- Joins a gear motor to a wheel's bearing, in line, inside a robot's frame tube. Datum: the gearbox's front face and the shaft's axis.
- Gearbox: pilot 32 mm across and 3 mm high, four M5 threads on a 40 mm circle.
- A 30 mm jaw coupling sits between the shafts. Its jaws must be seen as they are brought together, 28 to 41 mm from the datum.
- Bearing: 47 mm outside, 20.6 mm wide, outer face 75.5 mm from the datum. A cover plate keeps it in, with 5.5 mm holes 32 mm either side of the axis.
- Tube: 95.25 x 69.85 mm inside, floor 31.9 mm below the axis. The floor has 6.6 mm holes at 6 and 65 mm from the datum, 30 mm either side.
- Load at the bearing: 42 N m of tilt, 273 N up and 153 N outward. The motor adds 13 N m of torque.
- 240 a year.

Alignment rules this part: the coupling accepts little offset between gearbox and axle. Both seats are therefore bored in one set-up in a solid block of 6061-T6, 32 mm for the pilot and 46.99 mm for a press fit on the bearing.

The block comes from 3 x 2½ inch bar, and its 76.2 mm width stays as the bar comes. At 63 mm high it slides into the tube with 6.8 mm to spare.

A pocket 58 mm wide runs through from top to bottom, 12 to 49 mm from the gearbox. It shows the jaws and lets the motor's screws in. Those screws are driven through the bearing's seat, so the 41 mm shoulder behind the bearing has four notches in line with them.

The feet have four M6 threads, 15 mm deep. In the worst turn the outer two each hold about 420 N. Two M5 threads in the end face take the cover plate.

CAD program (FreeCAD, mm):

```python
"""Bearing housing. Z runs outward along the shaft's axis, Y is up. The gearbox bears on z = 0. Its screws go in through the pocket, and are driven through notches in the bearing's shoulder."""

import math

import FreeCAD as App
import Part
from FreeCAD import Vector

PITCH = {3: 0.5, 4: 0.7, 5: 0.8, 6: 1.0, 8: 1.25}
CLEAR = {3: 3.4, 5: 5.5, 6: 6.6, 8: 9.0}
DRILL_POINT = 0.3
WIDTH = 489
AXLE_DROP = 3  # below the middle of the frame
PLATE = 3.04
TUBE_H = 76.2
TUBE_WALL = 3.175
BAY_W = WIDTH - 2 * PLATE
TUBE_L = BAY_W
MOTOR_X = 166  # the two motors of a tube stand back to back
PILOT_D = 32
MOTOR_PCD = 40
BLOCK_W, BLOCK_H, BLOCK_L = 76.2, 63, TUBE_L / 2 - MOTOR_X  # from 3 x 2 1/2 inch bar
BLOCK_FOOT = TUBE_H / 2 - TUBE_WALL - AXLE_DROP
BLOCK_SCREW_Z, BLOCK_SCREW_Y, BLOCK_THREAD, BLOCK_DRILL = (6, 65), 30, 15, 19
LEAD_IN, EDGE = 1, 0.5
MOTOR_WALL, POCKET, POCKET_R = 12, (58, 37), 10
POCKET_Z = MOTOR_WALL + POCKET[1] / 2
BEARING_W = 20.6
HOUSING_SEAT_D, SHOULDER_D = 46.99, 41  # the seat is M7
END_SCREW_Y = 32
END_THREAD = 11
END_DRILL = 14


def tapped_hole(d, thread, drilled):
    """A blind tapped hole, from z = 0 down."""
    core = d - PITCH[d]
    point = DRILL_POINT * core
    threaded = Part.makeCylinder(d / 2, thread, Vector(0, 0, -thread))
    drill = Part.makeCylinder(core / 2, drilled - thread, Vector(0, 0, -drilled))
    tip = Part.makeCone(0, core / 2, point, Vector(0, 0, -drilled - point))
    return threaded.fuse(drill).fuse(tip).removeSplitter()


foot_hole, end_hole = tapped_hole(6, BLOCK_THREAD, BLOCK_DRILL), tapped_hole(5, END_THREAD, END_DRILL)

housing = Part.makeBox(BLOCK_W, BLOCK_H, BLOCK_L, Vector(-BLOCK_W / 2, -BLOCK_FOOT, 0))

pocket = Part.makeBox(POCKET[0], 2 * BLOCK_H, POCKET[1], Vector(-POCKET[0] / 2, -BLOCK_H, MOTOR_WALL))
pocket = pocket.makeFillet(POCKET_R, [e for e in pocket.Edges if e.BoundBox.YLength > BLOCK_H])
housing = housing.cut(pocket)

housing = housing.cut(Part.makeCylinder(PILOT_D / 2, BLOCK_L))
housing = housing.cut(Part.makeCylinder(HOUSING_SEAT_D / 2, BEARING_W, Vector(0, 0, BLOCK_L - BEARING_W)))
housing = housing.cut(Part.makeCylinder(SHOULDER_D / 2, BLOCK_L - POCKET_Z, Vector(0, 0, POCKET_Z)))

outline = [e for e in housing.Edges if isinstance(e.Curve, Part.Line) and abs(e.CenterOfMass.z) < 1e-4]
housing = housing.makeChamfer(LEAD_IN, outline)
for end in (0, BLOCK_L):
    rim = [e for e in housing.Edges if isinstance(e.Curve, Part.Circle) and abs(e.CenterOfMass.z - end) < 1e-4]
    housing = housing.makeChamfer(EDGE, rim)

for angle in (45, 135, 225, 315):
    a = math.radians(angle)
    centre = Vector(MOTOR_PCD / 2 * math.cos(a), MOTOR_PCD / 2 * math.sin(a), 0)
    housing = housing.cut(Part.makeCylinder(CLEAR[5] / 2, BLOCK_L, centre))

for way in (-1, 1):
    for z in BLOCK_SCREW_Z:
        place = App.Placement(Vector(way * BLOCK_SCREW_Y, -BLOCK_FOOT, z), App.Rotation(Vector(1, 0, 0), 90))
        housing = housing.cut(foot_hole.transformed(place.toMatrix()))
    housing = housing.cut(end_hole.translated(Vector(way * END_SCREW_Y, 0, BLOCK_L)))

result = housing
Part.show(result)
```
